Four of these feet carry a removable bench on a vehicle's roof, so we need 240 a year. Take the outer face of the bench's rail as datum.

The rail is 40 mm wide, and its underside lies 100 mm above the roof. A slot along the middle of that underside takes M8 nuts. The roof has an M12 thread 32 mm outside the datum. At two of the four feet, a 10 mm dowel stands 32 mm to one side of that thread, at the same distance from the rail. A body cover lies on the roof from 52 mm outside the datum.

Each foot carries up to 2 kN downward. The bench must come off as one unit. Its deck overhangs the rail by 25 mm, and the bolt must be tightened from above with the deck in place. A sheet skirt, screwed to the rail's outer face, slopes out over the bolts from 6 mm above the rail's underside; it comes off first.

The load comes down inside the datum and the bolt stands outside it, so the foot is a Z. The top flange lies under the rail, the web stands just outside the rail's face, and the lower flange reaches out 50 mm, short of the cover. With the skirt off, a key then passes the deck's edge straight down to the bolt.

It is 5 mm S235, 110 mm wide, laser cut and bent twice. With both flanges clamped, the worst section is at the bolt. There 2 kN × 28 mm = 56 Nm acts on what the holes leave, 86 mm of width or 359 mm³. That is 156 MPa, against a yield of 235.

Two 9 mm holes, 70 mm apart, take the M8 screws into the slot nuts. The dowel hole is 10.3 mm, so it drops on easily and still brings the bench back within a fraction of a millimetre. All four feet have it, so there is only one part to stock. Zinc plating covers the cut edges.

The model, in FreeCAD:

```python
"""Riser. y = 0 is the rail's outer face, and y runs inward; z counts from the ground, and the roof lies at 545."""

import FreeCAD as App
import Part
from FreeCAD import Vector

BODY_TOP = 550
FLANGE_T = 5
TOP_T = 8
TOP_Z = BODY_TOP - FLANGE_T - TOP_T
FRAME_Y = 340
RAIL_W = 40
RAIL_H = 120
DECK_TOP = 785
DECK_T = 20
DECK_Z = DECK_TOP - DECK_T
RISER_W = 110
RISER_T = 5
RISER_BOLT_Y = 372
RISER_DOWEL_X = 32
RISER_SCREWS = [-35, 35]
CLEAR = {3: 3.4, 4: 4.5, 5: 5.5, 6: 6.6, 8: 9, 10: 11, 12: 13.5}


def outline(corners):
    """A face in y and z through corners (y, z) or (y, z, radius); rounded corners are square."""
    points = [Vector(0, c[0], c[1]) for c in corners]
    ends, arcs = [], []
    for k, point in enumerate(points):
        if len(corners[k]) == 2:
            ends.append((point, point))
            arcs.append([])
            continue
        radius = corners[k][2]
        a = (points[k - 1] - point).normalize() * radius
        b = (points[(k + 1) % len(points)] - point).normalize() * radius
        middle = point + (a + b) * (1 - 0.5 ** 0.5)
        ends.append((point + a, point + b))
        arcs.append([Part.Arc(point + a, middle, point + b).toShape()])
    edges = []
    for k in range(len(points)):
        edges.append(Part.LineSegment(ends[k - 1][1], ends[k][0]).toShape())
        edges += arcs[k]
    return Part.Face(Part.Wire(edges))


def along_x(section, length):
    """Extrudes a section in y and z evenly to both sides."""
    return section.translated(Vector(-length / 2, 0, 0)).extrude(Vector(length, 0, 0))


def holes(z, spots, diameter, depth):
    """Holes that go down from a height."""
    return [Part.makeCylinder(diameter / 2, depth, Vector(x, y, z - depth)) for x, y in spots]


def make_riser():
    top, foot = DECK_Z - RAIL_H - RISER_T / 2, TOP_Z + TOP_T + RISER_T / 2
    half = RISER_T / 2
    end = FRAME_Y - RISER_BOLT_Y - 18
    section = outline([
        (RAIL_W, top - half),
        (-4 + half, top - half, 5),
        (-4 + half, foot - half, 5 + RISER_T),
        (end, foot - half),
        (end, foot + half),
        (-4 - half, foot + half, 5),
        (-4 - half, top + half, 5 + RISER_T),
        (RAIL_W, top + half),
    ])
    cutters = holes(top + half, [(x, RAIL_W / 2) for x in RISER_SCREWS], CLEAR[8], RISER_T)
    cutters += holes(foot + half, [(0, FRAME_Y - RISER_BOLT_Y)], CLEAR[12], RISER_T)
    cutters += holes(foot + half, [(RISER_DOWEL_X, FRAME_Y - RISER_BOLT_Y)], 10.3, RISER_T)
    return along_x(section, RISER_W).cut(cutters)


result = make_riser()
Part.show(result)
```
